A zither's top is 4 mm plywood, squeezed along the strings at about 6 MPa. It spans 272 mm between side rails and has a 55 mm sound hole on its centre line. Left alone it may buckle. Two braces under it prevent that, on lines 45 mm either side of the centre; this job is the one on the bass side.

Take x = 0 at the tail block's inner face. The pin block's face is at x = 453. Both blocks are 32 mm deep and may be housed from above, up to 15 mm in from their faces, with a 12 mm router cutter that leaves round ends. The brace is glued to the top along its whole length and must keep clear of the sound hole. Keep it light, since it moves with the top. 2,000 a year.

Stiffness for little weight points to spruce, with the grain along the brace. It is sawn from planed strip and needs no other work.

The section is 12 mm wide and 18 mm deep. Set on edge like this, it has 12 × 18³/12 = 5,800 mm⁴ before the top adds its share. With both braces in, the widest free panel of the top is 136 − 51 = 85 mm instead of 272 mm, so its buckling stress rises about ten times. The near face stays 11.5 mm from the sound hole.

Length is 469 mm: 453 mm between the blocks and 8 mm housed in each, so that the ends bear on wood and not only on the top's glue line. The ends are cut square. The housings run on past them in the cutter's round end, so no corner needs chiselling or rounding.

The model, in CadQuery:

```python
"""Bass brace.

The functions count x from 48 mm (ROOM_X) outside the tail block's inner face; there the brace runs from 40 to 509.
The solid has x = 0 at its tail end, y = 0 along its middle and z = 0 at its glued top face.
"""

from math import cos, radians, tan
import cadquery as cq

SKEW = 4.5
ROOM_X = 48
BRACE_Y, BRACE_W, BRACE_H, HOUSED = 45, 12, 18, 8
BRACE_SHORT = 5
KNEE_X, KNEE_Y, SLOPE = 511.5, -9.5, 28.5  # where the bridge rod, which carries the strings at the pin block, bends; y from the top's centre line


def rod_x(y, behind=0):
    """Where the bridge rod, or a line behind it, crosses y."""
    lean = radians(90 - SLOPE if y > KNEE_Y else SKEW)
    return KNEE_X - (y - KNEE_Y) * tan(lean) + behind / cos(lean)


def brace_ends(side):
    return ROOM_X - HOUSED, round(rod_x(side * BRACE_Y + BRACE_W / 2) - BRACE_SHORT)


side = -1

start, end = brace_ends(side)
result = cq.Workplane("XY", origin=(0, 0, -BRACE_H)).box(
    end - start, BRACE_W, BRACE_H, centered=(False, True, False)
)
```
